Two of these go into each machine, 4,000 a year. Each one turns a toothed belt back at the far end of an axis, just above a plate. On the tighter axis a rail lies over it and leaves a gap only 9 mm high.

Heights are from the plate:
- Belt: 6 mm wide, centred at 4.5, teeth against the wheel, 1.4 mm thick over all.
- Two ball bearings 8 x 12 x 3.5, stacked from 1 to 8. Their outer rings turn with the wheel.
- Axle head: 10 mm across, from 8 to 8.8. It must not touch the wheel.
- The nearest fixed part is 10.6 mm from the axis.

Each belt run pulls with 30 N, so the bearings see 60 N. Belt speed is 200 mm/s. The belt must not wander off, and the air carries some metal dust.

The gap decides this wheel. At 8 mm wide it leaves 0.5 mm to the plate and 0.5 mm to the rail. Two flanges of 0.8 mm keep the belt in a 6.4 mm track, 0.2 mm wider than the belt on each side.

The running surface is 15 mm across and smooth; the belt's teeth ride on it. That leaves 1.5 mm of wall round the 12 mm bearings, ample for 60 N. Flanges of 17.5 mm rise almost to the belt's back and stay inside the room.

It is turned from 6061-T6 bar, and rim and bearing seat come from one chucking so that they run true. The seat is 11.99 mm, a light press for both outer rings, with a 0.3 mm lead-in. A 0.5 mm lip at the upper end stops them. Its 11.2 mm hole clears the axle's head. Anodising gives the rim a hard skin against the belt.

CAD program (FreeCAD, mm):

```python
"""Idler wheel. z = 0 is its lower face, 0.5 mm above the plate."""

import FreeCAD as App
import Part
from FreeCAD import Vector

IDLER_D, IDLER_FLANGE_D, IDLER_W, IDLER_FLANGE, IDLER_LIP, IDLER_LIP_D, IDLER_PRESS = 15, 17.5, 8, 0.8, 0.5, 11.2, 0.01
BEARING_D = 12

wheel = Part.makeCylinder(IDLER_D / 2, IDLER_W)
for z in (0, IDLER_W - IDLER_FLANGE):
    wheel = wheel.fuse(Part.makeCylinder(IDLER_FLANGE_D / 2, IDLER_FLANGE, Vector(0, 0, z)))
wheel = wheel.removeSplitter()
wheel = wheel.cut(Part.makeCylinder(IDLER_LIP_D / 2, IDLER_W))

bore_r = (BEARING_D - IDLER_PRESS) / 2
sink_r = BEARING_D / 2 + 0.3
wheel = wheel.cut(Part.makeCylinder(bore_r, IDLER_W - IDLER_LIP))
wheel = wheel.cut(Part.makeCone(sink_r, bore_r, sink_r - bore_r))

result = wheel.removeSplitter()
Part.show(result)
```
